Over each drive wheel of a driverless carrier goes a small roof that keeps fingers and dropped screws off the tyre. The wheel is 200 mm in diameter, its axle is 100 mm above the floor, and it can rise by 15 mm. On its outer side stands a removable cover, to which the roof belongs; the cover's two flanges have their outer faces 120 mm in front of and behind the axle and end 190 mm up. Across the vehicle, the cover's inner face is 106 mm from a fixed plate on the chassis. A lifting deck comes down above, with a cable under it, and leaves free room up to 239 mm. Forty are needed a year.

Height is tight: the raised tyre reaches 215 mm and the deck's cable comes down to 239 mm. A roof of 3 mm sheet with its top at 228 mm leaves 10 mm below and 11 mm above.

It is one laser-cut strip of S235 with two folds of about 50 degrees. The flat top is 182 mm long, and the sloping flanks run down to 193 mm at the cover's flanges, so the same strip closes front and back.

The strip is 105.5 mm wide. It is welded to the cover and stops 0.5 mm short of the chassis plate, so cover and roof come off together when a tyre has to be changed. Grinding breaks its edges, since hands hold it by them.

CAD program (FreeCAD, mm):

```python
"""Wheel hood. x runs along the vehicle from the axle, y up from the roof's top face, which lies 228 above the floor, and z across the vehicle from the middle of the strip's width."""

import math
import FreeCAD as App
import Part
from FreeCAD import Vector

SHEET = 3
BEAM_X = 585
HOUSING_X, HOUSING_HALF, HOUSING_TOP, HOUSING_FLAT = 698, 120, 228, 91
HOUSING_Z = (16, 190)  # the cover ends above the wheel's 15 of bump
HOUSING_PLATE = 4

HOOD_X = BEAM_X + HOUSING_PLATE + 0.5
HOOD_L = HOUSING_X - SHEET - HOOD_X

drop = HOUSING_Z[1] + 3 - HOUSING_TOP
slope = math.atan2(-drop, HOUSING_HALF - HOUSING_FLAT)
inner_half = HOUSING_HALF - SHEET * math.sin(slope)
inner_drop = drop - SHEET * math.cos(slope)
inner_flat = HOUSING_FLAT - SHEET * math.tan(slope / 2)

corners = [
    (HOUSING_HALF, drop), (HOUSING_FLAT, 0), (-HOUSING_FLAT, 0), (-HOUSING_HALF, drop),
    (-inner_half, inner_drop), (-inner_flat, -SHEET), (inner_flat, -SHEET), (inner_half, inner_drop),
]
points = [Vector(x, y, -HOOD_L / 2) for x, y in corners]
section = Part.Face(Part.makePolygon(points + points[:1]))
hood = section.extrude(Vector(0, 0, HOOD_L))

# bends: inside radius SHEET, outside radius one thickness more
for y, radius in ((0, 2 * SHEET), (-SHEET, SHEET)):
    bends = [e for e in hood.Edges
             if abs(e.CenterOfMass.z) < 1e-4 and abs(e.CenterOfMass.y - y) < 1e-4]
    hood = hood.makeFillet(radius, bends)

result = hood
Part.show(result)
```
